Between the 86 mm flange of a robot's wrist and the housing behind it, a gap for a spanner must be closed against dust and splashes once the screws are tight. Measured from the flange's back face, the housing has an 83 mm seat from 5.9 to 6.9 mm, ending at a shoulder of 86 mm. The flange turns against the housing at up to 225°/s in three of the arm's five such gaps, and stands still in the others. The closure must come off by hand for service and lie flush with both sides; 5,000 are needed a year.

Something that goes on last, over a finished joint, has to stretch, so this is an endless band of NBR pressed in a closed mould. At the lip's end its outside is moulded at 86 mm, the size of both neighbours, and behind the lip its wall is 1.3 to 1.6 mm.

It must hold to the housing and only touch the flange. At one end a collar 1 mm wide has an 81.8 mm bore. On the 83 mm seat it stretches by 1.5 %, which grips without glue and still lets a technician roll it off.

The same stretch widens the outside over the collar. An outside moulded at 86 mm all along grows to about 87.1 mm there, and stands nearly 0.6 mm proud of the housing. This one therefore tapers from 86 mm at the lip's end to 84.8 mm at the collar, whose 1.5 mm wall on the 83 mm seat then makes 86 mm. The inside narrows too, from 83 mm behind the lip to the collar's bore, as a straight bore leaves under 1 mm of wall beside the collar.

At the other end the inside tapers over 2.5 mm to a thin lip. The lip reaches 0.3 mm past the flange's face, so it bends and stays in contact as the flange turns. At 225°/s and 43 mm radius it rubs at only 0.17 m/s, and grease is enough. The full outside diameter stops 0.5 mm short of the flange, so only the lip drags.

The part in CadQuery (millimetres):

```python
"""Small band, as moulded. Z points from the flange to the housing, and z = 0 lies 0.2 behind the flange's back face."""

import cadquery as cq

EDGE = 0.3


class Small:
    """Joints 4 to 6."""

    radius = 43
    band_width, band_wall = 6.7, 1.5


BAND_GAP, BAND_SEAT, BAND_GRIP = 0.2, 1, 0.6  # under the seat, a torque spanner 5 thick passes over the washers
BAND_LIP, LIP_LENGTH = 0.3, 2.5  # a greased lip is drawn this far into the flange that it seals on


def turned(points):
    """A solid of revolution about Z through corners (radius, z)."""
    return cq.Workplane("XZ").polyline(points).close().revolve(360, (0, 0, 0), (0, 1, 0))


s = Small

inner, collar, tip = s.radius - s.band_wall, s.band_width - BAND_SEAT, -BAND_GAP - BAND_LIP
grip = inner - BAND_GRIP
outside = grip + s.band_wall  # over the collar; the seat stretches it to the housing's radius

result = turned([(inner, tip + LIP_LENGTH), (s.radius - 2 * EDGE, tip), (s.radius - EDGE, tip), (s.radius, EDGE), (outside, s.band_width - EDGE), (outside - EDGE, s.band_width),
                 (grip, s.band_width), (grip, collar)])
```
